Fingers, cloth and cables must be kept out of an open gear pair on a robot's lifting carriage. The large gear's tips run at 212.5 mm radius; the small one's run at 37.5 mm radius, centred 245 mm away. Heights are from the carriage's underside: the carriage is 16 mm thick, the large gear spans 22 to 44 mm, and a load plate turns directly above it at 44 mm. M4 threads are available in the carriage's edge, 8 mm up. Three are at 214.5 mm radius, at 110, 180 and 250 degrees from the small gear, and two, 32 mm apart, are on each straight side of the arm that carries that gear. Each of these sides is tangent to a circle of 214.5 mm radius round the large gear's centre and one of 42.5 mm round the small one's; its threads are 16 and 48 mm from where it touches the smaller circle. A cloth bellows needs a smooth outer band 8 mm high to be glued to. 300 are wanted yearly.

The two gears together make a teardrop, and one closed wall round it guards the mesh from all round. The plate covers it from above, and the carriage's arm lies under the mesh itself. Beside the arm, though, the carriage ends at 186 mm radius and leaves an opening up to 29 mm wide between the large gear's teeth and the wall, where a finger or a loose cable can reach the mesh from below. So the robot's covers must stay on while the gears can turn, and the cables under the carriage must be tied clear of the opening. I use a single strip of DC01, 1.5 mm thick and about 1.4 m long, laser-cut with its seven holes and rolled to shape.

Its inside passes 2 mm outside the large gear's teeth and 5 mm outside the small one's. At 41 mm high it covers all but 1 mm of the carriage's edge and ends 2 mm below the turning plate, so there is no room for a finger and no rubbing.

The ends have to meet somewhere. I put the 1 mm seam on a straight side, midway between two screws 32 mm apart, so both ends are held and cannot spring into the teeth. The rest is unbroken, which gives the bellows' cuff a clean surface.

The part in build123d (millimetres):

```python
"""Pinion guard. One strip round pinion and ring gear; both its ends are screwed to the carriage's arm.

z = 0 is the guard's lower edge, 1 mm above the carriage's underside; the ring gear's centre is at x = y = 0.
"""

import math
from build123d import *

PLATE_T = 10
PAD_T = 3
RAISED = 319
CARRIAGE_T = 16
TAB_ANGLES = (110, 180, 250)
MODULE = 2.5
RING_TEETH = 168
PINION_TEETH = 28
RING_H = 22
RING_STEP = 6
GUARD_R, GUARD_NOSE, GUARD_T, GUARD_H, GUARD_GAP, GUARD_SEAM, GUARD_BOLTS = 216, 44, 1.5, 41, 2, 32, 32  # round the ring gear, and round the pinion
CLEAR = {3: 3.4, 4: 4.5, 5: 5.5, 6: 6.6, 8: 9}
HANG = (Align.CENTER, Align.CENTER, Align.MAX)
OUT_X = Rot(0, 90, 0)


def sin(a):
    return math.sin(math.radians(a))


def cos(a):
    return math.cos(math.radians(a))


def polar(r, a):
    return r * cos(a), r * sin(a)


PLATE_Z = RAISED - PAD_T - PLATE_T
RING_Z = PLATE_Z - RING_H - RING_STEP
CARRIAGE_Z = RING_Z - CARRIAGE_T
PINION_R = MODULE * (RING_TEETH + PINION_TEETH) / 2
FLANK = math.degrees(math.acos((GUARD_R - GUARD_NOSE) / PINION_R))
GUARD_Z = PLATE_Z - GUARD_GAP - GUARD_H


def holes(d, depth, places):
    """Plain holes that run down the z of each place."""
    with Locations(*places):
        Cylinder(d / 2, depth, align=HANG, mode=Mode.SUBTRACT)


def teardrop(grow=0):
    """The guard's outside, round ring gear and pinion, or a line that far out from it; the pinion lies on x."""
    (x, y), (u, v) = polar(GUARD_R + grow, FLANK), polar(GUARD_NOSE + grow, FLANK)
    with BuildSketch() as sketch:
        with BuildLine():
            Line((PINION_R + u, v), (x, y))
            ThreePointArc((x, y), (-GUARD_R - grow, 0), (x, -y))
            Line((x, -y), (PINION_R + u, -v))
            ThreePointArc((PINION_R + u, -v), (PINION_R + GUARD_NOSE + grow, 0), (PINION_R + u, v))
        make_face()
    return sketch.sketch


def on_flank(side, along):
    """On the guard's inside, that far along a straight from the pinion's end; z points out."""
    return Pos(PINION_R, 0) * Rot(0, 0, side * FLANK) * Pos(GUARD_NOSE - GUARD_T, side * along) * OUT_X


GUARD_PINS = [*(on_flank(side, GUARD_SEAM + k * GUARD_BOLTS / 2) for side in (-1, 1) for k in (-1, 1)), *(Rot(0, 0, a) * Pos(GUARD_R - GUARD_T, 0) * OUT_X for a in TAB_ANGLES)]

with BuildPart() as part:
    extrude(teardrop(), GUARD_H)
    extrude(teardrop(-GUARD_T), GUARD_H, mode=Mode.SUBTRACT)
    with Locations(on_flank(-1, GUARD_SEAM)):
        Box(2 * GUARD_H, 1, 4 * GUARD_T, mode=Mode.SUBTRACT)
    holes(CLEAR[4], 2 * GUARD_T, [Pos(0, 0, CARRIAGE_Z + CARRIAGE_T / 2 - GUARD_Z) * p * Pos(0, 0, GUARD_T) for p in GUARD_PINS])

result = part.part
```
